This crank raises a toy robot's upper body through a rod. Measure along its axis from the gearbox's outer face, outward positive.

- Shaft: 3 mm steel, knurled where it is to be gripped, ending at +3.0.
- Gearbox wall: a 7.2 mm hole from -1.4 to 0, which may serve as a bearing.
- Clutch gear: its face is at -5.2, with two opposite tapered seats 0.93 deep, wedges of 66 degrees at the mouth and 26 at the floor. A spring presses it on, and it has to slip there at about 0.22 N·m.
- Rod: 2.4 thick, from +3.8 to +6.2, with a 5.2 mm eye that circles at 10 mm radius, in line with the seats. It must turn freely and stay on, under a 2.2 x 4.5 mm thread-forming screw with a 6 mm washer head.
- Worst load: 330 N from the rod, straight along the crank's arm, when a child pushes on the robot's head.
- Greased, indoors; 200,000 a year.

Everything here slides on something: the hub in the gearbox wall, the dogs in the clutch gear, the rod on its stud. Acetal does all of that, so hub, dogs, web and stud are one moulding.

The 7 mm hub runs in the wall's 7.2 mm hole, which supports the crank close to its load. The shaft is pressed into a 2.97 mm bore. The dogs, 0.9 mm high, have sloping flanks so that they can climb out of their seats.

The web is 12 mm wide from hub to stud and 3.5 mm thick, and starts 0.2 mm outside the wall. Its flat outer face, at +3.7, guides the rod. The 5 mm stud is 2.65 mm long, so a screw tightened on its end leaves the rod 0.25 mm free. For that screw it has a 1.8 mm pilot. 
The worst load sets the web's size. A web 7.7 mm wide and 2.9 mm thick, with a collar under the rod, would have that load 3.35 mm off its middle: 330 x 3.35 / 11 mm³ = 100 MPa in bending and 330 / 22 mm² = 15 MPa straight along it, 115 MPa in all. Acetal yields at about 60, so it would miss the load by nearly a factor of two. The wider web takes the collar's place too, which brings its middle to 3.05 mm from the load, and gets 330 x 3.05 / 24.5 mm³ + 330 / 42 mm² = 49 MPa. Its corners are rounded, so that it reaches no further than 13.6 mm from the axis.

The part in FreeCAD (millimetres):

```python
"""Crank. z runs outward along its axis, with the gearbox's outer face at z = 9.9; the stud lies toward +x."""

import math
import FreeCAD as App
import Part
from FreeCAD import Vector

RIB_DRAFT = 0.6  # degrees, on ribs and bosses
KNURL_GRIP = 0.03  # a pressed bore lies this much under the plain wire, and the knurl bites deeper
PILOT_D = 1.8
END_PLAY = 0.15
CRANK_SHAFT_D = 3
CRANK_HUB_D = 7
CLUTCH_X = (1, 4.7)
DOGS, DOG_H, DOG_ANGLES = 2, 0.9, (33, 13)  # two, so that after a slip the gear seats again half a turn on; half angles at foot and crest, for flanks of about 45 degrees midway out
CASE_X = (-4.6, -2.4, 8.5, 9.9)
THROW, ROD_X, ROD_T = 10, 13.7, 2.4
STUD_D, WEB_HALF = 5, 6  # the crank's stud, and half the width of the web that carries it


def pad(d, centre, start, end, draft=RIB_DRAFT):
    """Extrudes a circle along z; the draft narrows it toward the end."""
    length = abs(end - start)
    way = Vector(0, 0, math.copysign(1, end - start))
    return Part.makeCone(d / 2, d / 2 - length * math.tan(math.radians(draft)), length, Vector(*centre, start), way)


def pilots(centres, mouth, floor):
    """Cored holes for thread-forming screws."""
    return [pad(PILOT_D, centre, mouth, floor) for centre in centres]


def dogs():
    """The clutch's sloping teeth, from the crank's hub into the gear's face; their flanks point at the axis."""
    face = CLUTCH_X[1]
    foot, crest = [math.tan(math.radians(angle)) for angle in DOG_ANGLES]
    flanks = []
    for r in (1, 4):
        points = [Vector(r, -r * foot, face), Vector(r, r * foot, face), Vector(r, r * crest, face - DOG_H), Vector(r, -r * crest, face - DOG_H)]
        flanks.append(Part.makePolygon(points + points[:1]))
    tooth = Part.makeLoft(flanks, True, True)
    tooth = tooth.common(Part.makeCylinder((CRANK_HUB_D - 0.2) / 2, face))
    return [tooth.rotated(Vector(0, 0, 0), Vector(0, 0, 1), i * 360 / DOGS) for i in range(DOGS)]


web, end = CASE_X[3] + 0.2, ROD_X + ROD_T + END_PLAY

hub = pad(CRANK_HUB_D, (0, 0), web, CLUTCH_X[1])

arm = Part.makeBox(THROW + 3.3 + 4.4, 2 * WEB_HALF, ROD_X - 0.1 - web, Vector(-4.4, -WEB_HALF, web))  # its outer face guides the rod
arm = arm.makeFillet(4, [e for e in arm.Edges if e.BoundBox.ZLength > 1])

stud = Part.makeCylinder(STUD_D / 2, end - (ROD_X - 0.1), Vector(THROW, 0, ROD_X - 0.1))

crank = hub.multiFuse([*dogs(), arm, stud]).removeSplitter()
crank = crank.cut(Part.makeCylinder((CRANK_SHAFT_D - KNURL_GRIP) / 2, ROD_X))
crank = crank.cut(pilots([(THROW, 0)], end, web))

result = crank.removeSplitter()
Part.show(result)
```
